Users tune how softly an air cylinder lands by throttling its trapped air with this screw. It works in an aluminium hole, measured here from the edge of a 1.6 mm seat. A 3 mm sealing bore runs from 0.4 to 4 mm, and air enters it from the side between 0.5 and 1.6 mm. An M4 x 0.5 thread with a 3.5 mm core runs from 5.2 to 9.65 mm, where a ledge, staked once the screw is in, leaves a 3 mm opening for a screwdriver. A 1.6 x 0.8 mm O-ring must seal above the air inlet at 15 bar and pass the thread on fitting. From shut to the ledge should take 2.5 turns, at about 0.05 N m. Coolant mist gets in; 40,000 a year.

Mist and a fine thread call for stainless steel, and 303 turns and threads cleanly from bar. The needle is 9.6 mm long.

A cone from 2 to 1.2 mm over 2.4 mm does the metering. It shuts where it is 1.6 mm across. From there the head has 1.25 mm to rise before it meets the ledge, which is 2.5 turns, and the opening grows to about 0.9 mm².

The O-ring sits on a 1.7 mm groove floor. Fitted, it is 3.3 mm across, so it passes the 3.5 mm thread core, and the 3 mm bore then squeezes it by 19%. That groove is the thinnest section above the cone, and 0.05 N m gives 52 MPa in shear there. The head is 2.7 mm long with about four turns of thread, enough for the 11 N that 15 bar puts on the O-ring. Its slot is 0.6 mm wide.

The part in CadQuery (millimetres):

```python
"""Cushion needle, tip down; z = 0 is its slotted face, 8.4 mm above the seat's edge when shut."""

import cadquery as cq

NEEDLE_D, SLOT_W = 4, 0.6
NEEDLE_HEAD = 2.7
SLOT_DEPTH = 0.8
NEEDLE_FACE_D, NEEDLE_BODY_D, NEEDLE_BODY_L = 3.7, 2.9, 7.2
NEEDLE_GLAND = 5.6
NEEDLE_GLAND_D = 1.7
NEEDLE_GLAND_W = 1.1
CONE_D, TIP_D, CONE_L = 2, 1.2, 2.4
NEEDLE_L = NEEDLE_BODY_L + CONE_L
NEEDLE_CH = (NEEDLE_D - NEEDLE_BODY_D) / 2


def turned(*corners):
    """Round piece, from the (diameter, z) corners of its half section."""
    return (
        cq.Workplane("XZ")
        .polyline([(d / 2, z) for d, z in corners])
        .close()
        .revolve(360, (0, 0, 0), (0, 1, 0))
    )


def ring(inner, outer, z, width):
    """Plain ring or groove."""
    return turned((inner, z), (outer, z), (outer, z + width), (inner, z + width))


needle = (
    turned(
        (0, 0),
        (NEEDLE_FACE_D, 0),
        (NEEDLE_D, (NEEDLE_FACE_D - NEEDLE_D) / 2),
        (NEEDLE_D, NEEDLE_CH - NEEDLE_HEAD),
        (NEEDLE_BODY_D, -NEEDLE_HEAD),
        (NEEDLE_BODY_D, -NEEDLE_BODY_L),
        (CONE_D, -NEEDLE_BODY_L),
        (TIP_D, -NEEDLE_L),
        (0, -NEEDLE_L),
    )
    .cut(ring(NEEDLE_GLAND_D, NEEDLE_D, -NEEDLE_GLAND - NEEDLE_GLAND_W, NEEDLE_GLAND_W))
    .cut(cq.Workplane("XY").box(2 * NEEDLE_D, SLOT_W, 2 * SLOT_DEPTH))
)

result = needle
```
